- The grip of an indexing crank. It also guides a spring-loaded plunger and limits its pull to 14 mm.
- Measured outward from the crank's back face, on the handle's axis.
- Crank: 8 mm thick, with an M14 × 1 thread right through. Nothing may stand out behind it.
- Plunger at rest: 9.95 mm guide up to 10 mm, a 7.3 mm part up to 26, then a 6 mm stem. The 7.3 mm shoulder is the one to stop.
- Spring: 9.5 mm outside, from 10 to 40 mm at rest.
- Knob on the stem: its 16 mm face must come to rest at 44 mm.
- Side force from the hand: 50 N.
- Oily hands, coolant and chips.
- 600 sleeves a year.

Grip, guide, spring housing and both stops share one axis, so they make one turned part. Free-cutting 11SMnPb30 is strong enough and drills cleanly; it is blackened.

- **Bore:** 10 mm, 40 deep, for guide and spring. A 4 mm end wall with a 6.2 mm hole passes the stem but not the 7.3 mm shoulder. The shoulder starts 14 mm away, and that is the stroke.
- **Outer end:** at 44 mm, where the knob lands and sets the plunger's rest position.
- **Grip:** 20 mm across and 36 long.
- **Thread:** the fine M14 × 1 keeps about 1.4 mm of wall over the bore. A coarse M14 × 2 would leave less than 0.8.
- **Relief:** 12.5 mm across and 2 long, so the shoulder seats on the crank. It is the weakest section, with a modulus of 113 mm³. With 50 N at the outer end it sees 50 × 38 / 113 = 17 MPa.

CAD program (build123d, mm):

```python
"""Handle sleeve."""

from build123d import *

CRANK_T = 8
SLEEVE_D = 20
SLEEVE_L = 44
SLEEVE_THREAD = 14
PLUNGER_D = 10
STEM_HOLE = 6.2
SLEEVE_FLOOR = SLEEVE_L - 4


def turned(*corners, mode=Mode.ADD):
    """Revolves a half section about z. A corner is (diameter, z), or (diameter, z, chamfer)."""
    with BuildSketch(Plane.XZ) as section:
        Polygon(*[(d / 2, z) for d, z, *_ in corners], align=None)
        for d, z, size in (corner for corner in corners if len(corner) == 3):
            chamfer(section.vertices().sort_by_distance((d / 2, z))[0], size)
    return revolve(section.sketch, Axis.Z, mode=mode)


with BuildPart() as sleeve:
    turned((PLUNGER_D, 0), (SLEEVE_THREAD, 0, 0.7), (SLEEVE_THREAD, CRANK_T - 2), (12.5, CRANK_T - 2),
           (12.5, CRANK_T), (SLEEVE_D, CRANK_T, 0.5), (SLEEVE_D, SLEEVE_L, 0.5), (STEM_HOLE, SLEEVE_L),
           (STEM_HOLE, SLEEVE_FLOOR), (PLUNGER_D, SLEEVE_FLOOR))

result = sleeve.part
```
